- Keeps a gripper's vacuum box clear of the plate that it hangs from. Two per gripper, 600 a year.
- Datum: the middle of the spacer, on the line of its screws.
- Two M5 x 30 screws, 45 mm to each side of the middle, come down through the 6.35 mm plate and the spacer. They need at least 7 mm of thread in the box below, where the threads are 12 mm deep.
- Screw heads 6 mm high stand out under the plate, between the two spacers.
- The plate reaches 80 mm to each end and 14 mm to the outer side.
- The spacers lie 132 mm apart and share a tilt of up to 204 N m.

The height has three limits. It must exceed the 6 mm screw heads. It must keep the M5 x 30 screws from running out of thread before they clamp: 30 - 6.35 - 12 asks for 11.7 mm at least. And it may not use the screws up: 30 - 6.35 - 7 leaves 16.6 mm at most. Flat bar 15.875 mm high meets all three, with nearly 10 mm of air over the heads and 7.8 mm of screw in the box.

The bar is 25.4 mm wide and stays just inside the plate's edge. It is sawn to 120 mm, which puts 15 mm of metal beyond each screw's centre and spreads the clamping along the box.

Strength is no issue. The tilt presses on one spacer with 204 / 0.132 = 1.5 kN, or about 0.5 MPa over its face.

As the bar's own section is used, the only work is a saw cut and two 5.5 mm holes. 6061-T6 is light on the arm and needs no coating indoors.

The part in build123d (millimetres):

```python
"""Gripper spacer. The origin is the middle of its underside, which lies on the box."""

from build123d import *

SCREW = {3: (3.4, 0.5), 4: (4.5, 0.7), 5: (5.5, 0.8), 6: (6.6, 1), 8: (9, 1.25), 10: (11, 1.5), 12: (13.5, 1.75), 16: (17.5, 2)}  # clearance hole, pitch
SPACER_L = 120
SPACER_W = 25.4
SPACER_T = 15.875
TOP_SCREW_X = 45
UP, DOWN, CUT = (Align.CENTER, Align.CENTER, Align.MIN), (Align.CENTER, Align.CENTER, Align.MAX), Mode.SUBTRACT


def holes(d, depth, *spots):
    """Holes that go down from each spot, along its -z."""
    with Locations(*spots):
        Cylinder(d / 2, depth, align=DOWN, mode=CUT)


with BuildPart() as spacer:
    Box(SPACER_L, SPACER_W, SPACER_T, align=UP)
    holes(SCREW[5][0], SPACER_T, *[(side * TOP_SCREW_X, 0, SPACER_T) for side in (-1, 1)])

result = spacer.part
```
